The rear end of a field rover's cover closes a section with upright sides 200 mm apart and 138 mm high under a half-round crown. The datum is the middle of that section's lower edge, with y sideways and z up.

The two are bolted together from inside by M3 screws, on a radius of 93 mm about (0, 138) at 50° and 130°, and at (±93, 60). The rear tyres' tops pass about 8.5 mm below the lower edge and rise 4.5 mm in bumps, or up to 8 mm when the axle rolls fully. Electronics reach 76 mm back from the joint. The cover may extend 200 mm back.

A stop button with a 16 mm thread, a 20 mm nut and contacts 20 mm wide sits at (45, 160) on the outside. It must bear a 100 N blow. Dew and mud; five a year.

A closed, doubly curved shell would normally be moulded, but five a year cannot pay for a mould. Sintered PA12 needs neither a mould nor supports inside the dome.

The back is an arc that reaches 166 mm at the lower edge and leans in toward the crown. In plan the dome is nearly square at the bottom, which gives the electronics room, and rounder at the top. The wall is about 1.8 mm, with 104 shallow upright ribs on the outside that fade toward the crown. The lower edge stays level, so the tyres keep their gap.

A 3 mm inner flange takes the joint's screws, so none shows outside. The button needs a flat face, so there is a 30 mm seat, 2 mm thick, square to the skin. Two ribs, 3 mm thick and 10 mm deep, stand behind it on either side of the contacts and run out into the skin. They spread the 100 N, which the thin wall alone would take as a dent.

The part in CadQuery (millimetres):

```python
"""Tail dome."""

import math
import cadquery as cq

SHELL_HALF, SHOULDER, WALL = 100, 138, 1.8  # half width, height of the upright sides
FLANGE_W, FLANGE_T = 12, 3  # inner flanges that join the sections
FLANGE_SCREWS = (50, 130)  # degrees round the crown
FLANGE_LOW_Z = 60  # the lowest screw of each side
TAIL_BACK = ((-166, 0), (-148, 115), (-82, 238))  # arc of the dome's middle line, from its hem to its crown
TAIL_FULLNESS = (5, 2.2)  # in plan it is half a superellipse: the exponent at the hem, and at the crown
TAIL_SIDE_ROWS, TAIL_CROWN_ROWS, TAIL_CROWN_END = 6, 7, 86  # its level sections: up the upright sides, and round the crown to so many degrees
TAIL_RIBS, TAIL_RIB_DEPTH = 104, 0.3
STOP_AT, STOP_PAD, STOP_RIB = (45, 160), 30, (3, 10)  # y and z of the stop button in the tail, and the two ribs that take its blow
PRINT_PLAY = 0.3
M3_CLEAR = 3.4
SHEET = 2
X, Y, Z = cq.Vector(1, 0, 0), cq.Vector(0, 1, 0), cq.Vector(0, 0, 1)
SIDES = (-1, 1)  # right, left


def polar(radius, degrees, centre=(0, 0)):
    return centre[0] + radius * math.cos(math.radians(degrees)), centre[1] + radius * math.sin(math.radians(degrees))


TAIL_ARC = cq.Edge.makeThreePointArc(*(cq.Vector(*p) for p in TAIL_BACK))
TAIL_RADIUS, TAIL_CENTRE = TAIL_ARC.radius(), TAIL_ARC.arcCenter()


def tail_plan(z, inset=0.0):
    """Length, half width and exponent of the tail at one height, so far under its skin."""
    length = math.sqrt((TAIL_RADIUS - inset) ** 2 - (z - TAIL_CENTRE.y) ** 2) - TAIL_CENTRE.x
    half = math.sqrt((SHELL_HALF - inset) ** 2 - max(z - SHOULDER, 0) ** 2)
    return length, half, TAIL_FULLNESS[0] + (TAIL_FULLNESS[1] - TAIL_FULLNESS[0]) * z / (SHOULDER + SHELL_HALF)


def on_tail(y, z):
    length, half, power = tail_plan(z)
    return cq.Vector(-length * (1 - abs(y / half) ** power) ** (1 / power), y, z)


def tail_place(y, z, out=0.0):
    """A plane so far outside the tail's skin, whose normal points outward."""
    normal = (on_tail(y, z + 1) - on_tail(y, z - 1)).cross(on_tail(y + 1, z) - on_tail(y - 1, z)).normalized()
    return cq.Plane(on_tail(y, z) + normal * out, Y - normal * Y.dot(normal), normal)


STOP = tail_place(*STOP_AT, out=1)  # the outer face of the button's seat, 1 mm outside the skin


def arch(x, inset=0.0, bottom=0.0):
    """The shell's cross-section: upright sides under a half round."""
    half = SHELL_HALF - inset
    return (
        cq.Workplane("YZ", origin=(x, 0, 0))
        .moveTo(-half, SHOULDER)
        .lineTo(-half, bottom)
        .lineTo(half, bottom)
        .lineTo(half, SHOULDER)
        .threePointArc((0, SHOULDER + half), (-half, SHOULDER))
        .close()
    )


def flange_screws():
    """(y, z) of the screws in each joint of the shell."""
    radius = SHELL_HALF - FLANGE_W / 2 - 1
    return [polar(radius, a, (0, SHOULDER)) for a in FLANGE_SCREWS] + [(s * radius, FLANGE_LOW_Z) for s in SIDES]


def flange(x, thickness, hole):
    """An inner flange from x on, with its screw holes."""
    screws = cq.Workplane("YZ", origin=(x, 0, 0)).pushPoints(flange_screws()).circle(hole / 2).extrude(thickness)
    return arch(x, WALL / 2).extrude(thickness).cut(arch(x, FLANGE_W + 1, -1).extrude(thickness)).cut(screws)


def spaced(fine, count):
    """Evenly spaced points along a line of many, each with the normal to its left."""
    steps = [math.dist(a, b) for a, b in zip(fine, fine[1:])]
    total = sum(steps)
    points, k, run = [], 0, 0
    for i in range(count + 1):
        goal = total * i / count
        while k < len(steps) - 1 and run + steps[k] < goal:
            run, k = run + steps[k], k + 1
        along = (cq.Vector(*fine[k + 1]) - cq.Vector(*fine[k])).normalized()
        points.append((cq.Vector(*fine[k]) + along * (goal - run), cq.Vector(-along.y, along.x)))
    return points


def tail_rows(inset, count):
    """The tail's level sections: each one's height, and its points from the left seam round to the right one."""
    heights = [SHOULDER * k / TAIL_SIDE_ROWS for k in range(TAIL_SIDE_ROWS)]
    heights += [SHOULDER + polar(SHELL_HALF - inset, TAIL_CROWN_END * k / TAIL_CROWN_ROWS)[1] for k in range(TAIL_CROWN_ROWS + 1)]
    rays = [polar(1, 90 + 180 * k / 600) for k in range(601)]
    for z in heights:
        length, half, power = tail_plan(z, inset)
        reach = [(abs(x) ** power + abs(y) ** power) ** (-1 / power) for x, y in rays]
        yield z, spaced([(length * x * r, half * y * r) for (x, y), r in zip(rays, reach)], count)


outside, inside = [], []
for z, row in tail_rows(0, 2 * TAIL_RIBS):
    depth = TAIL_RIB_DEPTH * (row[0][0].y - row[TAIL_RIBS][0].x) / (SHELL_HALF - TAIL_BACK[0][0])  # the upright ribs fade toward the crown
    outside.append(cq.Wire.makePolygon([p + inward * (k % 2 * depth) + Z * z for k, (p, inward) in enumerate(row)], close=True))
for z, row in tail_rows(WALL + TAIL_RIB_DEPTH / 2, 40):
    points = [p + Z * z for p, _ in row]
    seam = [points[-1], points[-1] + X, points[0] + X, points[0]]
    inside.append(
        cq.Wire.assembleEdges(
            [cq.Edge.makeSpline(points, parameters=list(range(41))), *(cq.Edge.makeLine(a, b) for a, b in zip(seam, seam[1:]))]
        )
    )

room = (
    cq.Workplane(obj=cq.Solid.makeLoft(inside))
    .cut(cq.Workplane(STOP).rect(STOP_PAD + 2, STOP_PAD + 2).extrude(-3 * SHEET))
)
for s in SIDES:
    rib = (
        cq.Workplane(STOP)
        .center(0, s * (STOP_PAD / 2 - 1 + STOP_RIB[0] / 2))
        .rect(4 * SHELL_HALF, STOP_RIB[0])
        .extrude(-STOP_RIB[1] - SHEET)
    )
    room = room.cut(rib)

dome = (
    cq.Workplane(obj=cq.Solid.makeLoft(outside))
    .cut(room)
    .union(flange(-FLANGE_T, FLANGE_T, M3_CLEAR))
    # a flat seat for the 16 mm stop button
    .union(cq.Workplane(STOP).circle(STOP_PAD / 2).extrude(-3 * SHEET))
    .cut(cq.Workplane(STOP).workplane(offset=-SHEET).circle((STOP_PAD - 6) / 2).extrude(-2 * SHEET))
    .cut(cq.Workplane(STOP).circle((16.1 + PRINT_PLAY) / 2).extrude(-SHEET))
)

result = dome
```
